Job: the top flange of a table leg, 2000 a year. Measure from the leg's axis.

Above it is a flat steel mounting plate, 120 mm square, with M10 threads on an 80 mm square. The flange enters a recess 122 mm wide by about 1 mm.

Below it a 60 x 60 x 3 mm steel tube with 6 mm outside corner radii is welded on centrally. M10 bolts, 20 mm long, go in from below with 2 mm washers 20 mm across, turned by a 16 mm spanner. They must not pass through the 10 mm mounting plate.

The leg carries 5.5 kN in compression. If a foot catches while the table is dragged, the joint sees 830 N m, which pulls 10.4 kN on one pair of bolts. Keep 1.5 on yield.

The welded leg is powder coated and oven cured, so the tube must not trap hot air at this end.

Bolt length and bending together settle 8 mm. With the 2 mm washer, a 20 mm bolt then has 10 mm left for the mounting plate and ends flush.

A diagonal push is the worst: one bolt takes 830/0.113 = 7.3 kN, 16.6 mm beyond the tube's rounded corner. That bends the plate across its corner, a section about 76 mm wide and 8 mm thick, to about 150 MPa, under the 237 MPa allowed in S355.

The plate is 110 mm square, which fits the recess and puts 15 mm of steel from each hole's centre to the edge. Holes are 11 mm for M10. They lie on the diagonals, where a washer clears the tube's rounded corner by 6.6 mm, enough for the weld and a spanner.

A 20 mm hole in the middle vents the tube in the oven. All cuts go straight through, so the piece is laser cut and deburred. The bolting faces are masked from the powder.

The model, in FreeCAD:

```python
"""Head plate."""

import FreeCAD as App
import Part
from FreeCAD import Vector

HEAD_W, HEAD_T, CORNER_R, VENT_D = 110, 8, 8, 20
BOLT_HOLE_D = 11
BOLT_SQUARE = 80
BOLTS = [(x * BOLT_SQUARE / 2, y * BOLT_SQUARE / 2) for y in (-1, 1) for x in (-1, 1)]

plate = Part.makeBox(HEAD_W, HEAD_W, HEAD_T, Vector(-HEAD_W / 2, -HEAD_W / 2, 0))
corners = [e for e in plate.Edges if e.BoundBox.ZLength > HEAD_T / 2]
plate = plate.makeFillet(CORNER_R, corners)

holes = [Part.makeCylinder(VENT_D / 2, HEAD_T + 2, Vector(0, 0, -1))]
for x, y in BOLTS:
    holes.append(Part.makeCylinder(BOLT_HOLE_D / 2, HEAD_T + 2, Vector(x, y, -1)))
plate = plate.cut(holes)

result = plate
Part.show(result)
```
